- Job: carries the floor of the equipment bay under a small electric vehicle, from one cross beam to the other.
- Cross beams: 40 mm square steel tube, inner faces 500 mm apart. Datum: their top faces.
- Floor: 3 mm steel sheet, 499 mm wide between the beams, lying at datum height on four of these, clear of the beams.
- Load: up to 740 N, its share of a 50 kg battery doubled for bumps. Take it at mid-span as the worst case.
- Ground clearance: nothing lower than 50 mm below datum.
- Road spray and grit from below.
- 480 a year.

This is a short beam with a light load, so I look for the simplest stock that meets its neighbours. S235 box tube, 40 x 40 x 3, is as deep as the cross beams: its top lies flush with theirs and carries the floor sheet flat, and its underside stays 10 mm above the clearance limit.

It is sawn square to 500 mm and welded all round between the beams, with fillets at its sides. The seam on top is ground flush, because the floor sheet ends only 0.5 mm from each beam and would ride up on a bead. At mid-span 740 N gives 740 x 0.5 / 4 = 93 N m. The section modulus, with the tube's round corners, is about 4900 mm³, so the stress is 19 MPa. The section is far stronger than the load needs, but a 3 mm wall welds easily and stands up to stones. It has no holes. The welded ends are closed by the beams, and powder coating after welding covers the outside.

The part in build123d (millimetres):

```python
"""Bay stringer. It is drawn along z, from one beam's inner face at z = 0 to the other's; its axis lies 20 below the datum, the beams' top faces."""

from build123d import *

TUBE = 40
TUBE_WALL = 3
BAY_Y = 270


def bar(diameter, start, way, length):
    return Solid.make_cylinder(diameter / 2, length, Plane(start, z_dir=way))


def bore(diameter, starts, way, depth):
    """Holes in the piece being built."""
    add([bar(diameter, start, way, depth) for start in starts], mode=Mode.SUBTRACT)


length = 2 * BAY_Y - TUBE
width = TUBE
height = TUBE
wall = TUBE_WALL
holes = ()

with BuildPart() as tube:
    with BuildSketch():
        RectangleRounded(width, height, wall + 1)
        RectangleRounded(width - 2 * wall, height - 2 * wall, 1, mode=Mode.SUBTRACT)
    extrude(amount=length)
    for diameter, start, way, depth in holes:
        bore(diameter, [start], way, depth)

result = tube.part
```
